- Seals an electrical box against a machined iron face at the rear of a robot's base; IP64, oil mist, up to 40 °C.
- Datum: the box's middle, u upward, v across.
- Box foot: about 191 x 124 mm. The next box's middle is 136 mm away in v.
- Four M6 screws at u = -60 and 50, v = ±38. Each has a steel washer, 12 mm outside and 1.6 thick, lying between box and iron to set the gap.
- A metal earth post, 12 mm outside, passes through at (82, 0) and must touch bare iron.
- Cables pass through a 50 mm hole at (-60, 0).
- Two per robot, 2,400 a year.

The washers fix the gap at 1.6 mm, so a 2 mm sheet is squeezed by 20% however hard the screws are tightened. NBR stands oil. The sheet is soft closed-cell NBR sponge, not solid rubber. Solid rubber keeps its volume: over the foot's 21,000 mm² some 8,400 mm³ would have to creep out at the edges, and four M6 screws can't force it there, so the box would never reach its washers. The sponge yields at less than 0.1 MPa, or 2.1 kN in all.

The four screw holes are 12.2 mm, not screw size: each holds its washer in place while the box is offered up. The earth post is as wide as a washer, but its hole is 14 mm: post and washers can each sit 0.2 mm off centre on their screws and the sheet 0.1 mm off its washers, 0.5 mm in all. A 12.2 mm hole has only 0.1 mm of room, so up to 0.4 mm of rubber could be caught under the post and spoil the earth; the 14 mm hole has 1 mm all round, and 6.7 mm of rubber still lies between it and the end of the box's foot. The cable hole is 53 mm, which keeps the edge 1.5 mm clear of the opening and still leaves 5.4 mm of rubber to the nearest screw holes.

The outline is 195 x 128 mm with 9 mm corners. It reaches slightly past the box's foot all round, so a small misplacement doesn't uncover the joint, and leaves 8 mm to its neighbour. A steel-rule die cuts outline and six holes in one stroke, and it is cheap enough for 2,400 a year.

The part in FreeCAD (millimetres):

```python
"""Box gasket."""

import FreeCAD as App
import Part
from FreeCAD import Vector

BOX_W = 128
BOX_H = 195
BOX_R = 9
GASKET_T = 2  # soft closed-cell NBR sponge
BOX_SCREWS = [(u, v) for u in (-60, 50) for v in (-38, 38)]
BOX_WAY, BOX_WAY_AT = 50, (-60, 0)
EARTH_AT = (82, 0)
EARTH_POST_D = 12
WASHER_D = 12
# The screws' holes hold their washers; the earth post's is wider, so that no rubber is caught under the post
BOX_GASKET_HOLES = [(BOX_WAY + 3, BOX_WAY_AT), (EARTH_POST_D + 2, EARTH_AT), *((WASHER_D + 0.2, at) for at in BOX_SCREWS)]

gasket = Part.makeBox(BOX_H, BOX_W, GASKET_T, Vector(-BOX_H / 2, -BOX_W / 2, 0))
corners = [e for e in gasket.Edges if abs(e.Vertexes[0].Z - e.Vertexes[1].Z) > GASKET_T / 2]
gasket = gasket.makeFillet(BOX_R, corners)
for d, (x, y) in BOX_GASKET_HOLES:
    gasket = gasket.cut(Part.makeCylinder(d / 2, GASKET_T + 2, Vector(x, y, -1)))

result = gasket
Part.show(result)
```
